A crawler's jetting head, 79 mm wide over its screws, tilts between two hubs carried by one bracket, which a pan hub turns. With the pan hub's top face and axis as datum, the tilt axis is 42.5 mm up and 29 mm behind; the tilt hubs' faces stand 41 mm to each side, each with four M4 threads in a 16 mm square, and the pan hub has a 7.9 mm pin, 2.5 mm high, and six M4 threads at 8.5 mm radius. In its travel the head dips to 35.5 mm below the tilt axis, while arms on its sides, from 73 mm ahead of that axis, sweep from 16° below level upward; the jets push back with 44 N, degreaser washes everything, and 200 a year are wanted.

A U folded from one 3 mm sheet of 304 gives both cheeks and the base with two bends and no weld. It stands 82 mm wide inside, 1.5 mm clear of the head's screws on each side. The base leaves 42.5 − 35.5 − 3 = 4 mm under the head at its lowest.

The cheeks are triangular. The front edge slopes back from the base to the pivot, because an upright edge would leave the head's side arms no room when the head is low. Each cheek has a window, with a web of 18.5 mm radius left round the pivot, where the load enters.

Four 4.5 mm holes a side take the tilt hubs' screws; their play lets the hubs line up with each other. The base has an 8.2 mm hole for the pan hub's pin and six screw holes. The 8 mm strip between each cheek's bend and its window has no hole. Nothing needs fastening there, and the edge of a 4.2 mm hole would lie 2.2 mm from the bend, where two sheet thicknesses, 6 mm, are usual, and 1.6 mm from the window: folding would pull it oval.

The blank is laser cut, so 200 a year need no tool.

The model, in CadQuery:

```python
"""Yoke. The pan hub's top face lies at z = 137 and its axis is the z axis; the head points to -y."""

import cadquery as cq

CLEARANCE = {3: 3.4, 4: 4.5, 5: 5.5, 8: 9}
YOKE_Z = 137
HUB_SCREW_R = 8.5
HUB_SCREWS = 6
HUB_PILOT_D = 8
YOKE_HALF, YOKE_T, YOKE_END = 44, 3, 42
TILT_Y = 29
TILT_Z = 179.5
CHEEK = [(-YOKE_END, YOKE_Z + 2 * YOKE_T + 1), (18, 194.5, 14), (46, 194.5, 12), (51, 177, 14), (YOKE_END, 160, 20), (YOKE_END, YOKE_Z), (-YOKE_END, YOKE_Z)]
CHEEK_WINDOW, CHEEK_WEB_R = [(-14, 151, 2.5), (29, 151, 2.5), (29, 187)], 18.5
TILT_SCREW_PITCH = 16
CHANNEL_L, CHANNEL_H = 3 * YOKE_END, 60


def across(y=0, z=0):
    """A side-view workplane at the yoke's -x face."""
    return cq.Workplane("YZ", origin=(-YOKE_HALF, y, z))


def outline(corners):
    """A polygon in side view, as wide as the yoke; a third number rounds that corner."""
    body = across().polyline([c[:2] for c in corners]).close().extrude(2 * YOKE_HALF)
    for y, z, radius in [c for c in corners if len(c) == 3]:
        body = body.edges(cq.selectors.NearestToPointSelector((0, y, z))).fillet(radius)
    return body


def channel(half, z, r):
    """A block that stands on z, with its two long lower edges rounded."""
    return (
        cq.Workplane("XY", origin=(0, 0, z))
        .box(2 * half, CHANNEL_L, CHANNEL_H, centered=(True, True, False))
        .edges("|Y and <Z")
        .fillet(r)
    )


window = (
    outline(CHEEK_WINDOW)
    .cut(across(TILT_Y, TILT_Z).circle(CHEEK_WEB_R).extrude(2 * YOKE_HALF))
    .edges("|X")
    .sort(lambda e: e.Center().z)[-2:]
    .fillet(2)
)
tilt_holes = (
    across(TILT_Y, TILT_Z)
    .rarray(TILT_SCREW_PITCH, TILT_SCREW_PITCH, 2, 2)
    .circle(CLEARANCE[4] / 2)
    .extrude(2 * YOKE_HALF)
)
hub_holes = (
    cq.Workplane("XY", origin=(0, 0, YOKE_Z))
    .circle(HUB_PILOT_D / 2 + 0.1)
    .polarArray(HUB_SCREW_R, 0, 360, HUB_SCREWS)
    .circle(CLEARANCE[4] / 2)
    .extrude(YOKE_T)
)

yoke = (
    channel(YOKE_HALF, YOKE_Z, 2 * YOKE_T)
    .cut(channel(YOKE_HALF - YOKE_T, YOKE_Z + YOKE_T, YOKE_T))
    .intersect(outline(CHEEK), clean=True)
    .cut(window)
    .cut(tilt_holes)
    .cut(hub_holes)
)

result = yoke
```
